We need the long rail that carries a work deck in a cabinet frame. It fits between two posts whose faces are 1,608 apart; measure from the left one. Three 40 wide cross rails meet it at 22, 804 and 1,586, tops flush, and the middle one brings 400 N. Sag there: 3 mm at most, even if the end joints give no restraint.

One part must serve front and rear, shifted across but not turned round. Its front face takes M5 studs at 754 and 854 and 4.8 tapping screws at 354 and 1,254, all 8 above mid-height, and tapping screws at 894 and 1,494 on mid-height. The top takes two more on its centreline, at 719 and 889. Indoor air with traces of acid. 180 a year.

The rail is a beam with fixings on two faces, so I take square steel tube, 40 x 40 x 2, sawn to 1,608 and coated after welding. Pinned at its ends it sags 400 x 1608³ / (48 x 210,000 x 69,400) = 2.4 mm. A 30 x 30 x 2 tube would sag 6.1 and miss the limit. Welded ends bring it nearer 0.6.

All the side holes lie in one face, and none falls under a cross rail. The same drilling therefore works at the front and, shifted, at the rear, and one jig covers all 180.

Tapping screws get 3.8 pilots through the 2 mm wall. That wall is too thin for M5, so the two stud holes are flow-drilled, which draws out a collar with 5 mm of thread.

The part in CadQuery (millimetres):

```python
"""Deck rail, drawn in its front place in the cabinet: its left end, at the left post's face, lies on x = 46, its front face on y = 32 and its top on z = 748."""

import cadquery as cq

TAPPING_PILOT = 3.8
BAY_L = 1700
TUBE = 40
WALL = 2
FRAME_X, FRAME_Y = 6, 32  # the frame's outer faces
DECK_Z, DECK_T = 760, 12
BEARER_Z = DECK_Z - DECK_T
POST_Y = FRAME_Y + TUBE / 2
INNER_X = FRAME_X + TUBE
RAIL_L = BAY_L - 2 * INNER_X
MID_X = BAY_L / 2
DECK_MID = BEARER_Z - TUBE / 2
SERVICE_PANEL_SCREWS = [(x, DECK_MID + 8) for x in (400, BAY_L - 400)]
BOX_X = 1240
BOX_SCREWS = [(BOX_X + x, DECK_MID) for x in (-300, 300)]
CATCH_X, WINDOW_CATCH_Z = (MID_X - 50, MID_X + 50), DECK_MID + 8
LOCK_SCREWS = [(MID_X + x, POST_Y) for x in (-85, 85)]  # a guard lock lies on top of the front rail

section = cq.Workplane("YZ", origin=(INNER_X, POST_Y, DECK_MID))
front = cq.Workplane("XZ", origin=(0, FRAME_Y, 0))
top = cq.Workplane("XY", origin=(0, 0, BEARER_Z))

bore = section.rect(TUBE - 2 * WALL, TUBE - 2 * WALL).extrude(RAIL_L).edges("|X").fillet(WALL)

rail = (
    section.rect(TUBE, TUBE)
    .extrude(RAIL_L)
    .edges("|X")
    .fillet(2 * WALL)
    .cut(bore)
    # flow-drilled for 5 of thread; the collar is not drawn
    .copyWorkplane(front)
    .pushPoints([(x, WINDOW_CATCH_Z) for x in CATCH_X])
    .circle(5 / 2)
    .cutBlind(-WALL)
    # the pilots of tapping screws
    .copyWorkplane(top)
    .pushPoints(LOCK_SCREWS)
    .circle(TAPPING_PILOT / 2)
    .cutBlind(-WALL)
    .copyWorkplane(front)
    .pushPoints(BOX_SCREWS + SERVICE_PANEL_SCREWS)
    .circle(TAPPING_PILOT / 2)
    .cutBlind(-WALL)
)

result = rail
```
